- Common pin for a lid and a frame that swing separately on one base; 400 a year, two per unit.
- Datum: the middle of the hinge. All eyes have an 8.3 bore.
- Base eyes: from 20 to 42 mm on each side.
- Lid eyes: from 9.5 to 19.5 on each side. Frame eye: 9 to each side.
- Retained by a DIN 6799 size 6 clip, 0.7 thick, at each end.
- Motion: 39 degrees, by hand.
- Worst load: 300 N from the lid, shared by its two eyes.
- Room air; no regular oiling.

Three leaves turn on this pin, so it is plain round bar with a clip at each end and can be taken out for service. It is turned from free-cutting stainless steel, which needs no coating that would wear in the eyes.

At 8 mm diameter it has 0.3 mm of play in the bores. Each lid eye puts 150 N on it, centred 16.5 mm from the middle of the base eye. That is 2.5 N m on a section modulus of 50 mm³, or 49 MPa, well under the steel's yield.

The clip grooves start 42.5 mm from the middle, 0.5 mm beyond the base eyes, so the clips do not pinch the hinge. They are 0.8 wide and 6 in diameter. The pin is 91 mm long, leaving 2.2 mm of metal outside each groove. Ends are chamfered by 0.5 mm for threading through the eyes.

The model, in build123d:

```python
"""Hinge pin."""

from build123d import *

PIN_D = 8
PIN_L = 91
CLIP_X, GROOVE_D, GROOVE_W = 42.5, 6, 0.8  # for DIN 6799 6
SIDES = (-1, 1)


def rod(d, z0, z1, mode=Mode.ADD):
    with Locations((0, 0, (z0 + z1) / 2)):
        Cylinder(d / 2, abs(z1 - z0), mode=mode)


CUT = Mode.SUBTRACT

with BuildPart() as pin:
    rod(PIN_D, -PIN_L / 2, PIN_L / 2)
    chamfer(pin.edges().filter_by(GeomType.CIRCLE), 0.5)
    for s in SIDES:
        rod(PIN_D, s * CLIP_X, s * (CLIP_X + GROOVE_W), CUT)
    rod(GROOVE_D, -CLIP_X - 1, CLIP_X + 1)

result = pin.part
```
